Each suction plate of a timber lifter hangs from a cross pin and rocks on it. The part wanted joins the plate to the pin. Take the pin's axis as datum.

- The pin runs in a pressed-in bush, 20 mm outside.
- The part hangs in a gap 14 mm wide and, at its shortest, 52 mm long over round ends.
- A flat steel face lies 17.24 mm above the axis. At some positions the part must touch it and stop the plate at 3° of rocking either way.
- Below, it is fixed for good to a plate 7.94 mm thick, whose top is 24.66 mm under the axis. That plate may be cut through, but its underside must stay flat.
- The hanger's underside comes within 2.7 mm of that plate, so nothing may stand up beside the part.
- Load 2.7 kN; 360 a year.

Plate 12.7 mm thick leaves 0.65 mm on each side in the 14 mm gap. It is S355, laser-cut, with the bush's 20 mm seat reamed after welding so that heat cannot spoil it.

The 2.7 mm gap rules out a weld bead beside the part. A tenon, 26 mm wide and 4 mm long, therefore enters the plate below, and the weld fills the rest of the opening from underneath, where it can be kept flat.

The body is 36 mm wide and rises 16.4 mm above the axis. At that height its upper corners, rounded to 1.5 mm, meet the face above at exactly 3°. The bridge over the bush is 6.4 mm high, so tearing it out would shear 2 × 6.4 × 12.7 = 163 mm². At 2.7 kN that is 17 MPa.

The model, in CadQuery:

```python
"""Tongue, drawn lying flat: the pin's axis is Z, and up is +Y."""

from math import cos, radians, sin
import cadquery as cq

T_THIN = 4.76
T_THICK = 7.94
T_HEAVY = 12.7
T_PLATE = 25.4
TIMBER = 200
SEAL_H = 14
RAIL_H = 30
PLATE_Z = TIMBER + SEAL_H
RAIL_Z = PLATE_Z + T_PLATE
SADDLE_Z = RAIL_Z + RAIL_H
TUBE = 60
TUBE_Z = 355
TUBE_TOP = TUBE_Z + TUBE / 2
ROCK_Z, ROCK = 302, 3
BUSH_D = 20
TONGUE_W = 36
TENON_W = 26
TENON_L = 4
SLEEVE_PLAY = 1
SLEEVE_H = TUBE + SLEEVE_PLAY + T_THIN
CLEVIS_Z = TUBE_TOP - SLEEVE_H


# Its tenon is welded into the plate below from beneath, so no bead stands up under the hanger.
# Its upper corners meet the flat face above at 3 degrees of rocking either way
corner = 1.5
top = (CLEVIS_Z - ROCK_Z - corner - (TONGUE_W / 2 - corner) * sin(radians(ROCK))) / cos(radians(ROCK)) + corner
bottom = SADDLE_Z + T_THICK - ROCK_Z

tenon = cq.Workplane("XY", origin=(0, bottom - TENON_L, 0)).box(
    TENON_W, TENON_L, T_HEAVY, centered=(True, False, False)
)
bore = cq.Workplane("XY").circle(BUSH_D / 2).extrude(T_HEAVY)

result = (
    cq.Workplane("XY", origin=(0, bottom, 0))
    .box(TONGUE_W, top - bottom, T_HEAVY, centered=(True, False, False))
    .edges("|Z")
    .edges(">Y")
    .fillet(corner)
    .union(tenon)
    .cut(bore)
)
```
